The ground power unit of a tethered drone is a box of 465 x 500 mm with a cable winch inside. This part is its bottom. Datum: centre of the box in plan; x across, y toward the rear.

- Corner posts stand on it, with M6 threads at x ±223.5, y ±241.
- Wall brackets stand on it, with M4 threads at x 0, y ±228.5 and at x ±211, y 0.
- The winch frame stands on it, with M5 threads at x ±183, y -170 and 180. Frame, winch and power supply weigh 40 kg.
- Four 20 mm rubber feet are glued below at x ±197.5, y ±215.
- An M5 earth stud goes at x 70, y 170, and the brackets must be earthed through this part.
- Water that gets in must run out.

The box stands outdoors on wet ground and is carried by two people. 100 are needed a year.

While the box stands, each winch fixing is at most 47 mm from a rubber foot. When it is carried, the load goes to the corner posts, up to 82 mm away. A quarter of 40 kg is 100 N, and 100 x 82 = 8.2 N m. On a 50 mm strip of 4 mm sheet that makes 62 MPa. A flat plate therefore does without bent edges or ribs.

It is laser-cut from 5052 to the outline of the box, with 8 mm corner radii. All screws come from below through plain holes, so there are no threads in the plate to wear out.

Four 8 mm drains lie at x ±140, y ±205, near the front and rear walls. The rubber feet keep them off the ground.

The plate is anodised against the wet, but left bare under the brackets and the earth stud, because anodising insulates. Its edges are broken on the router for the hands that carry the box.

CAD program (build123d, mm):

```python
"""Station base."""

import math
from collections import namedtuple
from build123d import *

def sin(degrees):
    return math.sin(math.radians(degrees))


def tan(degrees):
    return math.tan(math.radians(degrees))


DOWN = (0, 0, -1)
SIDES = (-1, 1)
CLEARANCE = {3: 3.4, 4: 4.5, 5: 5.5, 6: 6.6, 8: 9}
DRILL_POINT = 118
MODULE_DRAIN_D = 8
CASE_W = 465
CASE_D = 500
FLOOR_T = 4
PANEL_T = 2.5
POST_PORT = 9
CLEAT_SCREW = 19
BASE_EARTH_AT = (70, 170)
CHEEK_SCREW_X = 183
CHEEK_SCREW_Y = (-170, 180)
BASE_DRAINS = [(x * 140, y * 205) for x in SIDES for y in SIDES]
Bore = namedtuple("Bore", "at along d depth blind tap pitch ream flat", defaults=(False, 0, 0, False, False))


def clear(at, along, m, depth):
    return Bore(at, along, CLEARANCE[m], depth)


def drilled_depth(hole):
    """How deep the drill's full diameter goes: past the thread in a blind hole."""
    return hole.depth + (3 * hole.pitch if hole.blind else 0)


def drill(holes):
    """Cuts the holes into the part that is being built."""
    for hole in holes:
        mouth, depth = Plane(hole.at, z_dir=hole.along), drilled_depth(hole)
        tools = [Solid.make_cylinder((hole.tap or hole.d) / 2, hole.depth, mouth)]
        if hole.blind and hole.tap:
            tools.append(Solid.make_cylinder(hole.d / 2, depth - hole.depth, mouth.offset(hole.depth)))
        if hole.blind and not hole.flat:
            tools.append(Solid.make_cone(hole.d / 2, 0, hole.d / 2 / tan(DRILL_POINT / 2), mouth.offset(depth)))
        add(tools, mode=Mode.SUBTRACT)


def rounded_path(points, radii, closed):
    """Straights through the points, with an arc of the given radius at each corner."""
    points, corners = [Vector(p) for p in points], []
    for k, (here, r) in enumerate(zip(points, radii)):
        if not r or not closed and k in (0, len(points) - 1):
            corners.append((here, None, here))
            continue
        a, b = (points[k - 1] - here).normalized(), (points[(k + 1) % len(points)] - here).normalized()
        half = a.get_angle(b) / 2
        corners.append((here + a * (r / tan(half)), here + (a + b).normalized() * (r / sin(half) - r), here + b * (r / tan(half))))
    edges = []
    for k, (start, middle, end) in enumerate(corners):
        if middle is not None:
            edges.append(Edge.make_three_point_arc(start, middle, end))
        following = corners[(k + 1) % len(corners)][0]
        if (closed or k < len(corners) - 1) and (following - end).length > 1e-6:
            edges.append(Edge.make_line(end, following))
    return Wire(edges)


def outline(points, plane=Plane.XY, r=0):
    """A face through corners (x, y) or (x, y, radius), looking along the plane's normal."""
    face = Face(rounded_path([p[:2] for p in points], [p[2] if len(p) > 2 else r for p in points], True))
    return plane * (face if face.normal_at().Z > 0 else -face)


def oblong(x0, x1, y0, y1, plane=Plane.XY, r=0):
    return outline([(x0, y0), (x1, y0), (x1, y1), (x0, y1)], plane, r)


def level(z):
    return Plane.XY.offset(z)


def block(x0, x1, y0, y1, z0, z1, r=0, mode=Mode.ADD):
    """Extrudes an oblong upward, in the part that is being built."""
    extrude(oblong(x0, x1, y0, y1, level(z0), r), z1 - z0, mode=mode)


POST_SCREWS = [(x * (CASE_W / 2 - POST_PORT), y * (CASE_D / 2 - POST_PORT)) for x in SIDES for y in SIDES]
CLEAT_SCREWS = [p for s in SIDES for p in ((0, s * (CASE_D / 2 - PANEL_T - CLEAT_SCREW)), (s * (CASE_W / 2 - PANEL_T - CLEAT_SCREW), 0))]
CHEEK_SCREWS = [(s * CHEEK_SCREW_X, y) for s in SIDES for y in CHEEK_SCREW_Y]


def case_holes(thickness):
    return [*(clear((x, y, 0), DOWN, 6, thickness) for x, y in POST_SCREWS), *(clear((x, y, 0), DOWN, 4, thickness) for x, y in CLEAT_SCREWS)]


def case_plate(thickness):
    """The plate's outline and its holes for posts and wall brackets, in the part that is being built."""
    block(-CASE_W / 2, CASE_W / 2, -CASE_D / 2, CASE_D / 2, -thickness, 0, 8)
    drill(case_holes(thickness))


with BuildPart() as base:
    case_plate(FLOOR_T)
    drill(clear((x, y, 0), DOWN, 5, FLOOR_T) for x, y in [*CHEEK_SCREWS, BASE_EARTH_AT])
    drill(Bore((x, y, 0), DOWN, MODULE_DRAIN_D, FLOOR_T) for x, y in BASE_DRAINS)

result = base.part
```
